Two push rods pull on the ends of a cross shaft in each digit of a robotic hand. This part keeps a rod's ball joint from walking off the shaft's end.

Requirements, with distances from the digit's middle plane:

- The shaft is a hardened 2 mm m6 pin. It ends at 12 mm, with a 0.3 mm chamfer.
- The ball's neck, 2.4 mm across, ends at 10 mm and must be held there.
- Outward push: up to 60 N, repeated, with a safety factor of at least 2.
- It goes on last, from outside, over a plain shaft with no groove or thread.
- It must not stand out beyond the shaft's end, because a cover passes close by.
- Clean, dry rooms.
- Yearly need: 400.

With no groove or thread on the shaft and only 2 mm of length, the hold has to come from a press fit. The collar is turned from 303 stainless, 2 mm long, so it ends just inside the shaft's end.

The bore is reamed to 1.98, for 0.02 of interference on the hardened pin. That takes the thin wall past its yield point, so the grip depends little on the exact fit. With yield near 240 MPa, the wall presses at about 160 MPa. The chamfers of bore and shaft leave at least 1.4 mm of full contact. Over 1.4 mm and with a friction of 0.1, that holds roughly 140 N, 2.3 times the 60 N push. A push-off test should confirm it.

The outside is 3.6 mm, which leaves 0.8 mm of wall. A 0.3 mm chamfer in the bore on the ball's side guides the collar onto the pin, and the ball's 2.4 mm neck comes to bear in it. The chamfer's mouth is 2.58 mm wide, so the neck goes in by 0.09 mm first. Press the collar on until it meets the neck, 0.09 mm past flush; otherwise the ball keeps that much play.

The model, in CadQuery:

```python
"""Shaft collar. Pressed on the cross shaft's end, it keeps a rod end's ball on the shaft.
Origin on the shaft's axis, in the collar's face on the ball's side; z runs outward, away from the digit's middle plane."""

import cadquery as cq

PIN = 2
PRESS = 0.01
LEAD_IN = 0.3
SHAFT_COLLAR = (3.6, 2)  # outside, length
COLLAR_SEAT = PIN - 2 * PRESS  # this short seat alone holds a rod on the cross shaft

d, length = SHAFT_COLLAR
result = (
    cq.Workplane("XY")
    .circle(d / 2)
    .circle(COLLAR_SEAT / 2)
    .extrude(length)
    .faces("<Z")
    .edges(cq.selectors.RadiusNthSelector(0))
    .chamfer(LEAD_IN)  # a 45 degree chamfer in the bore's mouth
)
```
